- Joins a rubber tyre to the drive axle of a light toy robot, and is the wheel's visible face.
- Datum: the tyre's inner side face, on the axle line; z outward.
- Axle: smooth 2 mm steel, ending at z = 8.1. It must bottom there, since this sets the side play. A loose 4 mm diameter spacer meets the hub at z = 0.75.
- Tyre: 40 mm outside. Its two beads are 24.6 mm inside diameter, at z = 0 to 1 and 11.2 to 12.2. The outer bead has two opposite notches, 3 mm wide and 1.1 mm deep. From z = 12.2 outward the tyre has a recess 28 mm in diameter.
- The tyre goes on by hand from the inner side and must not creep round or come off.
- Worst load 14 N at the tread; peak torque 4.6 mN m. The hub is pushed on with less than 50 N.
- Dry floors. 40,000 a year.

Forty thousand wheels a year justify a mould, and one PP piece can combine spokes, rim, tyre seat and axle grip.

The seat is 25.2 mm in diameter, so the beads stretch by 0.6 mm. A 27.8 mm flange stops the outer bead. A barb 0.4 mm high retains the inner one yet lets it snap over. Two keys, 3 mm wide and 0.8 mm high, enter the outer bead's notches and carry the torque. Flange and barb trap the seat between them, so the mould needs two slides there.

The 5 mm boss starts at z = 0.75 for the spacer, and its blind bore ends at 8.1. Five crush ribs are 4 mm long because PP is soft. At 30 N grip and 1 mm radius they hold 30 N mm, against 4.6.

Five forked spokes join boss and rim. They are 1 mm wide at the face and thicken inward with 1° draft.

The part in FreeCAD (millimetres):

```python
"""Hub."""

import math

import FreeCAD as App
import Part
from FreeCAD import Vector

T = 2.5  # nominal thickness of the robot's plywood axle supports; it helps to place the boss, so it stays fixed for the mould
EASE = 0.1  # runs the keys into the flange, and slopes the faces of flange and barb toward the seat
SUPPORT_X = 19  # middle of each axle support
SUPPORT_FACE = SUPPORT_X + T / 2
SIDE_PLAY = 0.8
SPACER_L = 12
BORE, LEAD_IN = 2.05, 0.3
CRUSH_RIBS, CRUSH_BORE, CRUSH_W = 5, 1.9, 0.2
CRUSH_L, HUB_CRUSH_L = 2.5, 4  # longer in the softer polypropylene
TYRE_X = 31.9
RIM_D = 25.2  # seat of the tyre's two beads
BARB, BARB_L, BARB_LAND = 0.4, 0.8, 0.2  # the inner bead snaps over it
KEYS, KEY_W, KEY_H, KEY_L = 2, 3, 0.8, 1.2  # they drive the outer bead
FLANGE_D, FLANGE_T = 27.8, 1.2
HUB_W = 13.4
STEP_R, STEP_DEPTH, WELL_R = 12.4, 1.2, 11.3
DISH_R, DISH_DEPTH, SPOKE_BACK = 4, 3.6, 6.5
FORKS, FORK_HALF, FORK_KNEE, FORK_ROOT, SPOKE_W = 5, 2.6, 7, 3.3, 1
FORK_CORNER = 0.001  # radius of the forks' inner corners at the back; it grows with the draft
NUT_D, NUT_DEPTH = 1.2, 0.6
CAP_D, CAP_H = 3.6, 0.4
BOSS_D = 5
DRAFT = 1
AXLE_L = 80
HUB_BORE_END = AXLE_L / 2 - TYRE_X  # the axle bottoms here, which sets the side play
SPACER_X = SUPPORT_FACE + SIDE_PLAY / 2
BOSS_Z = SPACER_X + SPACER_L - TYRE_X
ORIGIN, Z_AXIS = Vector(0, 0, 0), Vector(0, 0, 1)


def turned(*profile):
    """Revolves a profile of (radius, z) points."""
    points = [Vector(r, 0, z) for r, z in profile]
    return Part.Face(Part.makePolygon(points + points[:1])).revolve(ORIGIN, Z_AXIS, 360)


def polar(shape, count, start=0):
    """Copies of a shape, evenly spaced around the z axis."""
    return [shape.rotated(ORIGIN, Z_AXIS, start + i * 360 / count) for i in range(count)]


def shaft_bore(mouth, end, ribs=CRUSH_L):
    """Bore for a 2 mm shaft, with a lead-in at its mouth and the crush ribs at its far end."""
    r = BORE / 2
    bore = turned((0, mouth), (r + LEAD_IN, mouth), (r, mouth + LEAD_IN), (r, end), (0, end))
    depth = BORE - CRUSH_BORE
    rib = Part.makeBox(2 * depth, CRUSH_W, ribs, Vector(r - depth, -CRUSH_W / 2, end - ribs))
    rib = rib.cut(Part.makeCylinder(CRUSH_BORE / 2, ribs, Vector(0, 0, end - ribs)))
    return bore.cut(polar(rib, CRUSH_RIBS))


def slant(length):
    return length * math.tan(math.radians(DRAFT))


def keys():
    key = Part.makeBox(2 * KEY_H, KEY_W, KEY_L + EASE,
                       Vector(RIM_D / 2 - KEY_H, -KEY_W / 2, HUB_W - FLANGE_T - KEY_L))
    return polar(key, KEYS, 90)


rim, flange, step, dish = RIM_D / 2, HUB_W - FLANGE_T, HUB_W - STEP_DEPTH, HUB_W - DISH_DEPTH
well = WELL_R - slant(step - SPOKE_BACK)


def fork_outline(z):
    """Outline of a fork at height z, with sharp outer and round inner corners."""
    reach = math.sqrt((WELL_R + 0.4) ** 2 - FORK_HALF**2)
    half = SPOKE_W / 2 + slant(step - z)
    centre = SPOKE_W / 2 + slant(step - SPOKE_BACK) + FORK_CORNER  # from the spoke's middle to the corners' centres
    r = centre - half
    angle = math.atan2(FORK_HALF, FORK_KNEE - FORK_ROOT)
    a = math.degrees(angle)
    miter = math.tan(angle / 2)
    knee_x, knee_y = FORK_KNEE + centre * miter, FORK_HALF - centre
    arcs = [
        Part.makeCircle(r, Vector(knee_x, knee_y, z), Z_AXIS, 90, 90 + a),
        Part.makeCircle(r, Vector(FORK_ROOT + centre / math.sin(angle), 0, z), Z_AXIS, 90 + a, 270 - a),
        Part.makeCircle(r, Vector(knee_x, -knee_y, z), Z_AXIS, 270 - a, 270),
    ]
    start = Vector(reach, FORK_HALF - half, z)
    edges, last = [], start
    for arc in arcs:
        edges += [Part.makeLine(last, arc.valueAt(arc.FirstParameter)), arc]
        last = arc.valueAt(arc.LastParameter)
    edges += Part.makePolygon([
        last,
        Vector(reach, half - FORK_HALF, z),
        Vector(reach, -FORK_HALF - half, z),
        Vector(FORK_KNEE - half * miter, -FORK_HALF - half, z),
        Vector(FORK_ROOT - half / math.sin(angle), 0, z),
        Vector(FORK_KNEE - half * miter, FORK_HALF + half, z),
        Vector(reach, FORK_HALF + half, z),
        start,
    ]).Edges
    return Part.Wire(edges)


fork = Part.makeLoft([fork_outline(SPOKE_BACK), fork_outline(step)], True, True)
hub = turned((0, SPOKE_BACK), (DISH_R + slant(dish), SPOKE_BACK), (DISH_R, dish), (0, dish))  # centre
hub = hub.multiFuse(polar(fork, FORKS))
hub = hub.cut(turned((0, dish), (DISH_R, dish), (FORK_KNEE + 1, step - 0.7), (WELL_R, step), (WELL_R, HUB_W), (0, HUB_W)))
hub = hub.fuse(turned(
    (well + slant(SPOKE_BACK + BARB_L), -BARB_L), (rim - LEAD_IN, -BARB_L), (rim + BARB, -BARB_LAND), (rim + BARB, -EASE / 2), (rim, 0), (rim, flange),
    (FLANGE_D / 2, flange + EASE), (FLANGE_D / 2, HUB_W - LEAD_IN), (FLANGE_D / 2 - LEAD_IN, HUB_W), (STEP_R, HUB_W), (STEP_R - LEAD_IN, step), (WELL_R, step), (well, SPOKE_BACK)))  # rim
hub = hub.multiFuse(keys())
hub = hub.fuse(turned((0, BOSS_Z), (BOSS_D / 2 - slant(SPOKE_BACK), BOSS_Z), (BOSS_D / 2, SPOKE_BACK), (0, SPOKE_BACK)))  # axle boss
hub = hub.fuse(turned((0, dish), (CAP_D / 2, dish), (CAP_D / 2 - LEAD_IN, dish + CAP_H), (0, dish + CAP_H)))
hub = hub.removeSplitter()
nut = Part.makeCylinder(NUT_D / 2, NUT_DEPTH, Vector(FORK_ROOT - 0.3, 0, dish - NUT_DEPTH))
hub = hub.cut(polar(nut, FORKS))
hub = hub.cut(shaft_bore(BOSS_Z, HUB_BORE_END, HUB_CRUSH_L))

result = hub.removeSplitter()
Part.show(result)
```
